Design the fixed core of a drone's outer-rotor motor. Measure heights up from its mounting face, on the rotor axis.

- Below: a 3 mm cast seat with a spigot 27.9 mm across and 1.5 mm high. M4 x 10 screws come up on a 44 mm circle, at 45° to the arm.
- Inside: two bearings, 15 x 28 x 7 mm, with lower faces at 7 and 19 mm. A 5 mm spacer separates their inner rings. A retainer and screw head hang 4.75 mm below the lower one.
- Outside: the stator, bore 36.0 mm, sits at 8 mm. Its windings begin at 34 mm radius. A 3 mm pin at (-24, 0) keys it.
- Above: the turning bell's web is at 30 mm.

Thrust pulls the shaft up with 134 N, and the stator reacts up to 6 N m. The metal may reach 80 °C. Six a drone make 60,000 a year.

Everything here is round about one axis, and the air gap depends on the bearings and stator sharing it. So I turn it from 6061-T6 bar rather than cast it, and anodise it.

Both bearing seats are 27.98 mm. Heated by 60 °C, aluminium grows about 0.0195 mm more than steel over 28 mm, so the 0.02 mm press just holds at 80 °C if the ring is full size. A normal-class ring may be 0.009 mm smaller, and is then about 0.0085 mm loose when hot. So both outer rings must also be bonded in with retaining compound.

A 5 mm web with a 24 mm bore separates the bearings. The lower outer ring pushes up against it, which carries the 134 N of thrust without relying on the press fit.

The tower is 35.96 mm across, leaving a thin film for bonding the stator, and its wall is 4 mm. The 56 mm foot is 8 mm thick, so the screws get 7 mm of thread. At 24 mm radius, 6 N m puts 250 N on the pin, or 35 MPa in shear. The lower bore runs open to the face, where it centres on the seat's spigot and clears the retainer.

The model, in CadQuery:

```python
"""Motor base. The mounting face lies at z = 36, so heights above it are z - 36."""

import cadquery as cq

PRESS = 0.01
PLATFORM = 36
MOTOR_CIRCLE, BASE_D, TOWER_D, BEARING_Z = 44, 56, 36, (43, 55)
BEARING_D = 28
BEARING_W = 7
TOWER_TOP = 62
BEARING_SEAT = BEARING_D - 2 * PRESS  # at 80 degrees C just tight on a full-size ring; smaller ones rely on retaining compound
STATOR_Z = 44
STATOR_PIN = (-24, 0)

r, seat, low, high = TOWER_D / 2 - 0.02, BEARING_SEAT / 2, BEARING_Z[0] + BEARING_W, BEARING_Z[1]
base = (
    cq.Workplane("XZ")
    .polyline([
        (seat + 0.5, PLATFORM), (BASE_D / 2, PLATFORM), (BASE_D / 2, STATOR_Z), (r, STATOR_Z),
        (r, TOWER_TOP - 0.5), (r - 0.5, TOWER_TOP), (seat + 0.5, TOWER_TOP), (seat, TOWER_TOP - 0.5),
        (seat, high), (12, high), (12, low), (seat, low), (seat, PLATFORM + 0.5),
    ])
    .close()
    .revolve(360, (0, 0), (0, 1))
    .copyWorkplane(cq.Workplane("XY", origin=(0, 0, STATOR_Z)))
    .polarArray(MOTOR_CIRCLE / 2, 45, 360, 4)
    .hole(4)
    .pushPoints([STATOR_PIN])
    .hole(3)
)

result = base
```
